Boat owners tighten an outboard's two transom screws by hand, often with wet or cold fingers, and each screw needs a grip on its end. The screw ends in a plain shank, 9 mm across and 18 mm long, with a 4 mm cross hole 9 mm from its shoulder for a 16 mm spring pin. Expect 5 N m from a strong hand. The screws stand side by side, 75 mm apart, and both grips must turn freely past each other. Sun and salt water all year; 10,000 pieces.

With 75 mm between the screws, each grip has 37.5 mm of radius. I make a wing that reaches 33 mm, so two of them pass with 9 mm to spare and the hand still gets a long lever.

It is moulded in PA6 with 30% glass, which doesn't rust and is strong enough at the pin. The pin bears on about 3.3 mm of wall on each side, 6.3 mm from the axis: 5,000 / (2 × 6.3) = 400 N on 13 mm², or 30 MPa.

The hub is 17.2 mm across, so the 16 mm pin ends below the surface and can't scratch a hand. The wing is 4.4 mm thick and dips in the middle, which leaves two ears for finger and thumb. Wing and bore open along the screw's axis; only the cross hole is drilled.

CAD program (FreeCAD, mm):

```python
"""Clamp handle."""

import math

import FreeCAD as App
import Part
from FreeCAD import Vector

SCREW_SHANK = 18
WING_PIN = 9


def blade_section(z):
    inset = z * math.tan(math.radians(1))
    x, y = 4.4 / 2 - 1.5, 66 / 2 - 1.5
    centres = [(x, y), (-x, y), (-x, -y), (x, -y)]
    arcs = [
        Part.makeCircle(1.5 - inset, Vector(cx, cy, z), Vector(0, 0, 1), 90 * i, 90 * (i + 1))
        for i, (cx, cy) in enumerate(centres)
    ]
    edges = []
    for i, arc in enumerate(arcs):
        following = arcs[(i + 1) % 4]
        edges.append(arc)
        edges.append(Part.makeLine(arc.Vertexes[-1].Point, following.Vertexes[0].Point))
    return Part.Wire(edges)


# Wings: a drafted blade, trimmed to the side profile
blade = Part.makeLoft([blade_section(0), blade_section(28)], True, True)
points = [(-34, 0), (34, 0), (33, 29), (0, 14), (-33, 29)]
outline = Part.makePolygon([Vector(-5, y, z) for y, z in points + points[:1]])
profile = Part.Face(outline).extrude(Vector(10, 0, 0))
tips = [e for e in profile.Edges if e.BoundBox.ZMin > 28.9]
profile = profile.makeFillet(11, tips)
valley = [e for e in profile.Edges if e.BoundBox.ZMin > 13.9 and e.BoundBox.ZMax < 14.1]
profile = profile.makeFillet(8, valley)
wings = blade.common(profile)

# Hub, with a drafted socket for the screw
hub = Part.makeCone(8.6, 8.2, SCREW_SHANK + 4)
hub = hub.makeFillet(3, [e for e in hub.Edges if e.BoundBox.ZMin > SCREW_SHANK + 3.9])
socket_depth = SCREW_SHANK + 0.5
socket = Part.makeCone(
    9.4 / 2, 9.4 / 2 - socket_depth * math.tan(math.radians(0.5)), socket_depth
)

# Cross hole for the pin
pin_hole = Part.makeCylinder(4 / 2, 19, Vector(-10, 0, WING_PIN), Vector(1, 0, 0))

result = wings.fuse(hub).cut(socket).cut(pin_hole).removeSplitter()
Part.show(result)
```
